- Ties an air cylinder to the rope sheaves ahead of it, inside the outer link of a rope balancer. The whole unit slides in from the link's end.
- Datum: the cylinder's axis. The tube's inside is 197.2 mm wide and 95.6 mm high about it.
- Cylinder end: 89 mm round, a 40 mm collar that stands out 4 mm, four M10 threads on a 50 mm square.
- On the other face, two upright 9.5 mm steel plates join for good, 38 to 47.5 mm each side of the axis, from 20 mm below to 10 mm above it.
- Two M8 rope studs at 41 mm each side, 35 mm down.
- Moving 4 mm ropes pass 42 mm up at 59 and 76 mm each side, and 42 mm down at 61 mm each side.
- Hose trays rest at 15 mm up, from 86 to 96.6 mm each side; their ends must slide lengthwise but not come inward.
- Load: 3.2 kN along the axis at worst, 0.4 kN of it on each stud.
- 40 a year.

Everything here meets in one plane, so a laser-cut plate can carry it. I use 12.7 mm S235, which takes the welded plates and stays stiff between them and the cylinder.

The outline goes round the ropes. The upper part is 91 mm wide, the lower lobe 104 mm, which leaves about 7 mm to the nearest rope. The lobe ends 10.5 mm below the studs' centres, so their 9 mm holes keep 6 mm of steel.

At mid-height two wings reach to 96.6 mm, 2 mm from each wall, since raw tube varies. Their tops, 15 mm up, carry the trays. A 9 mm finger beside each tray stands 12 mm above the wing, with 0.5 mm of play: the tray slides, but can't lean into the ropes.

A 40.3 mm hole centres the cylinder's collar, and four 11 mm holes take its M10 screws. All corners have a 1.4 mm radius.

The part in CadQuery (millimetres):

```python
"""Bulkhead, drawn flat: x runs across the link, y up, and z along the cylinder's axis from its end face toward the sheaves.
Constants that end in _Y or _Z keep the link's own axes: _Y is measured across, and _Z up.
The trays' ends slide between its fingers and the link's walls. The rope studs lie under the two welded plates and inboard of the sheaves, where a socket reaches their nuts from the link's end."""

import cadquery as cq

PLATE = 12.7
OUTER_W = 203.2
OUTER_WALL = 3
WALL_Y = OUTER_W / 2 - OUTER_WALL
CYL_E = 89
CYL_TG = 50
CYL_COLLAR = 40
ANCHOR_Y = 41
ANCHOR_Z = -35
LEDGE_Z = 15
WING_Z = -20
LOBE_W, LOBE_Z, SEAT_FINGER_W, SEAT_FINGER_H = 104, -45.5, 9, 12
TUBE_PLAY = 2  # to each wall of the raw tube, which may be 0.9 a side small (EN 10219)
TRAY_Y = (86, WALL_Y - TUBE_PLAY)
SIDES = (1, -1)


def field(width, low, top, x=0):
    """A block of the plate, centred on x, that runs between two values up."""
    return cq.Workplane("XY").center(x, (low + top) / 2).rect(width, top - low).extrude(PLATE)


finger = TRAY_Y[0] - 0.5

# A plate on the cylinder's end, with a wing to each wall on which a hose tray lies
plate = (
    field(2 * TRAY_Y[1], WING_Z, LEDGE_Z)
    .union(field(CYL_E + 2, 0, CYL_E / 2))
    .union(field(LOBE_W, LOBE_Z, 0))
)
for side in SIDES:
    plate = plate.union(field(SEAT_FINGER_W, 0, LEDGE_Z + SEAT_FINGER_H, side * (finger - SEAT_FINGER_W / 2)))
plate = plate.edges("|Z").fillet(1.4)

plate = (
    plate.faces(">Z").workplane(origin=(0, 0, PLATE))
    .hole(CYL_COLLAR + 0.3)
    .faces(">Z").workplane(origin=(0, 0, PLATE))
    .rect(CYL_TG, CYL_TG, forConstruction=True).vertices()
    .hole(11)
    .faces(">Z").workplane(origin=(0, 0, PLATE))
    .pushPoints([(side * ANCHOR_Y, ANCHOR_Z) for side in SIDES])
    .hole(9)
)

result = plate
```
